A hollow shaft turns the forearm or the jaws of an underwater manipulator, with up to 374 N·m of torque and 1.9 kN·m of bending at a stall. Behind its front face lie a 75 mm shaft seal (7 to 17 mm), two 75 × 105 × 19 roller bearings (from 18 and from 53 mm) and a motor rotor with a 30 mm bore and an 8 mm key in line with a dowel (80 to 124 mm); a hydraulic cartridge enters from the front, 46 mm across for 58 mm, then with a 16 mm stem right through, clocked by a 5 mm pin, 6 mm long and 16 mm off the axis, at 90° to the dowels' line. The driven part meets the front face with two 8 mm dowels 60 mm apart and six M8 screws on the same circle, at 60, 90 and 120° from the dowels' line and opposite; it must be interchangeable, and three shafts are needed a year.

The seal's lip wants a hard, ground surface, and seawater reaches the front, so I take 420 stainless, tempered to about 800 MPa yield. That gives only about 30 HRC, where a lip that meets silt wants 55: from the front face to 17 mm behind it, the hardened shaft is turned 0.2 mm under size, sprayed with tungsten carbide and ground back to 75 mm; the model shows the finished size. 420 also pits in seawater, so the driven part must carry a zinc anode in bare metal contact with the shaft. It is turned, bored, drilled and tapped soft, then hardened, and its seats and dowel holes are ground.

An 82 mm collar between the bearings takes thrust both ways. Their middles are 35 mm apart, so 1.9 kN·m loads each with 54 kN. In the 75 mm section, bored 46, the same moment makes 53 MPa, and 64 MPa where the screw holes cut it.

The 30 mm stub is the slim part. Bored 16.5 mm for the stem, it sees 78 MPa of shear at 374 N·m, before the keyway's effect. The keyway leaves 2.75 mm of wall over the bore, where the shear comes to about 160 MPa, with the peaks at its corners still to add; the steel yields at about 460. A 40 mm key drives it. Where the stub meets the 75 mm shoulder, a sharp corner could crack in hardening or under reversing torque, so I give it a radius of 1.5 mm. The shear then peaks there at about 1.8 times 78, or 140 MPa, and the radius ends 4.5 mm short of the rotor.

At the front the dowels carry the torque, 6.2 kN each, and the screws hold the bending. In the dowels' plane, where the screws have the least spread, 1.9 kN·m tilts the joint about the face's edge and pulls the farthest ones with 10.7 kN; an M8 screw of A4-70 yields at 16.5 kN. The screws' holes lie on a 60 mm circle, which leaves 3 mm to the pocket.

The model, in build123d:

```python
"""Roll spindle. It carries no pressure: its pocket takes the forearm's rotary union or a jaw's cylinder, whose stem passes through the stub. z runs forward: the stub's end lies at 10 and the front face at 134."""

from functools import cache
from build123d import *

def corners(x, y):
    return [(x, y), (-x, y), (-x, -y), (x, -y)]


PITCH = {4: 0.7, 5: 0.8, 6: 1, 8: 1.25, 10: 1.5, 12: 1.75, 16: 2, 20: 2.5}  # ISO metric coarse
LEAD_IN = -0.8  # chamfer on seats, spigots and shaft ends
SEAT_GRIP = 0.02
KEY_W, KEY_H, KEY_SEAT = 8, 7, 4  # DIN 6885, for shafts of 22 to 30 mm
SPINDLE_L = 134  # the 17 mm behind the front face are coated with tungsten carbide and ground, for the seal's lip
ROLL_BEARING = (75, 105, 19)
ROLL_BEARING_ZS = (62, 97)
ROLL_STUB = 30
STUB_BLEND = 1.5  # radius at the stub's root, against cracks in hardening and under reversing torque
STEM_D = 16
CLOCK_PIN = (5, 6)
CLOCK_PIN_AT = (0, 16)
SPINDLE_SCREWS = [*corners(15, 26), (0, 30), (0, -30)]
SPINDLE_DOWEL, SPINDLE_DOWELS, DOWEL_DEPTH = (8, 24), [(30, 0), (-30, 0)], 12  # they centre forearm or jaws and carry the torque
JAW_BORE = 46
JAW_FLOOR = 76
DOWN = (Align.CENTER, Align.CENTER, Align.MAX)


def top(z):
    return Plane.XY.offset(z)


def outline(points, plane=Plane.XY):
    """A closed sketch. A third number at a corner is its radius, or its chamfer if negative."""
    turning = sum(a[0] * b[1] - b[0] * a[1] for a, b in zip(points, points[1:] + points[:1]))
    with BuildSketch(plane) as sketch:
        with BuildLine():
            Polyline(*[p[:2] for p in (points if turning > 0 else points[::-1])], close=True)
        make_face()
        for u, v, *size in points:
            if size:
                corner = sketch.vertices().sort_by_distance((u, v, 0))[0]
                fillet(corner, size[0]) if size[0] > 0 else chamfer(corner, -size[0])
    return sketch.sketch


def turned(points, mode=Mode.ADD):
    """Revolves (diameter, z) points about z."""
    revolve(outline([(d / 2, *rest) for d, *rest in points], Plane.XZ), Axis.Z, mode=mode)


def drill(d, depth, points=((0, 0),), face=Plane.XY):
    with Locations(face), Locations(*points):
        Cylinder(d / 2, depth, align=DOWN, mode=Mode.SUBTRACT)


def tap(size, depth, points=((0, 0),), face=Plane.XY):
    """Blind threads, drilled three pitches deeper."""
    drill(size, depth, points, face)
    drill(round(size - PITCH[size] + 0.01, 1), depth + 3 * PITCH[size], points, face)


def keyseat(shaft_d, middle, length):
    extrude(key_place(shaft_d, middle) * slot(length, KEY_W), KEY_H, mode=Mode.SUBTRACT)


def key_place(shaft_d, middle):
    return Plane((shaft_d / 2 - KEY_SEAT, 0, middle), x_dir=(0, 0, 1), z_dir=(1, 0, 0)).location


@cache
def slot(length, width):
    with BuildSketch() as sketch:
        SlotOverall(length, width)
    return sketch.sketch


ROLL_KEY_Z, ROLL_KEY_L = 35, 40

seat, (back, front), width, bore = ROLL_BEARING[0] + SEAT_GRIP, ROLL_BEARING_ZS, ROLL_BEARING[2], STEM_D + 0.5
with BuildPart() as spindle:
    turned([(bore, 10), (ROLL_STUB + 0.02, 10, LEAD_IN), (ROLL_STUB + 0.02, back - 2, STUB_BLEND), (seat, back - 2, LEAD_IN), (seat, back + width), (ROLL_BEARING[0] + 7, back + width), (ROLL_BEARING[0] + 7, front), (seat, front),
            (seat, SPINDLE_L, LEAD_IN), (JAW_BORE, SPINDLE_L, LEAD_IN), (JAW_BORE, JAW_FLOOR), (bore, JAW_FLOOR)])
    drill(CLOCK_PIN[0] + 0.2, CLOCK_PIN[1] + 2, [CLOCK_PIN_AT], top(JAW_FLOOR))
    keyseat(ROLL_STUB, ROLL_KEY_Z, ROLL_KEY_L)
    tap(8, 18, SPINDLE_SCREWS, top(SPINDLE_L))
    drill(SPINDLE_DOWEL[0], DOWEL_DEPTH + 3, SPINDLE_DOWELS, top(SPINDLE_L))

result = spindle.part
```
